Side panel of a small lidded box with a hand crank; 50,000 a year, with a new pattern every few hundred. Positions are (y, z): y backwards from mid-depth, z up from the table.

Front and back walls, 3.6 thick, have inner faces at y = ±22. Each pushes four fingers into this panel, 4 high and 3.6 long, from z = 4, 12, 20 and 28. The floor, 3.6 thick, has three tabs, 9.5 wide, at a pitch of 13.5 and centred.

The lid turns about (17, 36.3) on a tab of 2.9 x 3.6 section; its closed top is at z = 38.1. Pushed back when open, it pulls 37 N on this panel.

The crank's 2.5 mm wire crosses at (15.5, 22.6) in bearings of its own. This panel goes on after the crank is finished: a 6 x 8 mm knob, then two bends offset by 8.5 mm, must pass through it.

Runs of a few hundred patterns call for painted sheet and a laser, so this is 3.6 mm plywood with square through cuts only. The outline is 52 x 38.5, just above the closed lid. Its end notches are 4 mm square, so the panel stands 0.4 mm proud of the front and back walls. Three slots at the bottom take the floor's tabs.

The lid's tab measures 4.62 mm across its diagonal and turns in a 4.9 mm hole. That hole lies close to the top edge, so a round ear of 5.5 mm radius keeps 3.05 mm of wood about it. At 37 N the shear there is 37 / (2 x 3.05 x 3.6) = 1.7 MPa.

The crank hole is 8.5 mm. Held aslant, the panel threads over the knob and round both bends. Afterwards 3 mm stays free round the wire, so wood never rubs on it.

CAD program (CadQuery, mm):

```python
"""Right wall, drawn lying flat: x here is the brief's y, y is its z, and z runs outwards through the plywood."""

import cadquery as cq

DEPTH = 52
HEIGHT = 38.5
PLY = 3.6
FINGER, FINGERS = 4, 4  # the sides' fingers are square, so they stand a little proud
TAB = 9.5
TAB_PITCH = 13.5
FRONT_H = HEIGHT - FINGER
EAR_R = 5.5
HINGE_Y, HINGE_Z = 17, FRONT_H + PLY / 2
HINGE_D, CRANK_HOLE, SIDE_TABS = 4.9, 8.5, 3
MODULE = 0.4
GEAR_TEETH = 36
WORM_D = 6
GEAR_R = MODULE * GEAR_TEETH / 2
FRAME_AT = cq.Vector(7.5, 2.5, PLY)
DRUM_Z = 9.2
SHAFT_Y, SHAFT_Z = 13, DRUM_Z + GEAR_R + WORM_D / 2 - MODULE
ON_EDGE = (True, False, False)


def make_left_wall():
    notches = (
        cq.Workplane("XY", origin=(0, FINGERS * FINGER + FINGER / 2, 0))
        .rarray(DEPTH - FINGER, 2 * FINGER, 2, FINGERS)
        .rect(FINGER, FINGER)
        .extrude(PLY)
    )
    slots = (
        cq.Workplane("XY", origin=(0, PLY / 2, 0))
        .rarray(TAB_PITCH, 1, SIDE_TABS, 1)
        .rect(TAB, PLY)
        .extrude(PLY)
    )
    return (
        cq.Workplane("XY")
        .box(DEPTH, HEIGHT, PLY, centered=ON_EDGE)
        .cut(notches)
        .cut(slots)
        .moveTo(HINGE_Y, HINGE_Z)
        .circle(EAR_R)
        .extrude(PLY)
        .moveTo(HINGE_Y, HINGE_Z)
        .circle(HINGE_D / 2)
        .cutThruAll()
    )


wall = (
    make_left_wall()
    .moveTo(FRAME_AT.y + SHAFT_Y, PLY + SHAFT_Z)  # knob and crank thread through it
    .circle(CRANK_HOLE / 2)
    .cutThruAll()
)

result = wall
```
